Two of these carry the gimbal ring of a ship's compass, one at each end of the box, so 600 are needed a year. Each sits on a wooden block 27 mm thick, whose top is 84 mm wide at the inner face; a notch there is 29 mm wide, 20 mm deep from the top and 16 mm deep from the face, and pilot holes for 4 mm countersunk wood screws lie 21 mm either side of its middle and 7 mm behind the face. The ring's 4.3 mm bronze pin enters 5.8 to 7 mm past the face, 7 mm below the block's top, rocks through 68 degrees each way and loads the bearing with up to 97 N across or 194 N endwise in salt air, where nothing magnetic is allowed.

The pin lies below the top of the block, so the bearing is a plate with a lug that hangs in the notch. The plate, 73 mm long and 4 mm thick, spreads the load on the wood. The lug is 28 mm wide and 15 mm high, which leaves 0.5 mm at each side of the notch and 5 mm below.

The hole is reamed to 4.5 mm, giving the greased pin 0.2 mm of play. At the least engagement the pressure is 97 / (4.3 × 5.8) = 3.9 MPa, low for bronze on brass. The hole goes right through, so it can be reamed and cleaned easily.

Free-cutting brass C360 is non-magnetic and mills cleanly from bar. The inner face is flat and sits flush with the block. The back edge is a shallow arc, 15 mm from the face in the middle and 11 mm at the ends. Two countersunk holes keep the screw heads flush, and the two screws share the end thrust, 97 N each.

The part in FreeCAD (millimetres):

```python
"""Outer bearing. Its inner face lies on y = 0, the plate's underside on z = 0, and the wall toward +y."""

import FreeCAD as App
import Part
from FreeCAD import Vector

BLOCK_TOP = 138
BLOCK_SCREW = (4, 35, 7.5, 2.2)
CLEARANCE = {2.5: 2.8, 3: 3.4, 4: 4.5}
AXIS_Z = 131
PLATE_L, PLATE_W, PLATE_END_W, PLATE_T, PLATE_SCREW_X, PLATE_SCREW_Y = 73, 15, 11, 4, 21, 7
LUG_W, LUG_H, JOURNAL_DROP = 28, 15, BLOCK_TOP - AXIS_Z  # the lug under the plate
JOURNAL_D = 4.5


def sink_d(screw):
    """The countersink in which the head lies flush."""
    return round(screw[0] + 2 * screw[3], 1)


PLATE_PLACES = [(s * PLATE_SCREW_X, PLATE_SCREW_Y) for s in (-1, 1)]

left_end = Vector(-PLATE_L / 2, PLATE_END_W, PLATE_T)
left = Vector(-PLATE_L / 2, 0, PLATE_T)
right = Vector(PLATE_L / 2, 0, PLATE_T)
right_end = Vector(PLATE_L / 2, PLATE_END_W, PLATE_T)
outline = Part.Wire([
    Part.LineSegment(left_end, left).toShape(),
    Part.LineSegment(left, right).toShape(),
    Part.LineSegment(right, right_end).toShape(),
    Part.Arc(right_end, Vector(0, PLATE_W, PLATE_T), left_end).toShape(),
])
bearing = Part.Face(outline).extrude(Vector(0, 0, -(PLATE_T + LUG_H)))

beside_lug = [
    Part.makeBox(PLATE_L, 2 * PLATE_W, LUG_H, Vector(x, -PLATE_W, -LUG_H))
    for x in (-LUG_W / 2 - PLATE_L, LUG_W / 2)
]
journal = Part.makeCylinder(
    JOURNAL_D / 2, 2 * PLATE_W, Vector(0, 0, -JOURNAL_DROP), Vector(0, 1, 0)
)

for box in beside_lug:
    bearing = bearing.cut(box)
bearing = bearing.cut(journal)

down = Vector(0, 0, -1)
sink_r = sink_d(BLOCK_SCREW) / 2
for x, y in PLATE_PLACES:
    top = Vector(x, y, PLATE_T)
    hole = Part.makeCylinder(CLEARANCE[BLOCK_SCREW[0]] / 2, PLATE_T + LUG_H, top, down)
    sink = Part.makeCone(sink_r, 0, sink_r, top, down)
    bearing = bearing.cut(hole).cut(sink)

result = bearing.removeSplitter()
Part.show(result)
```
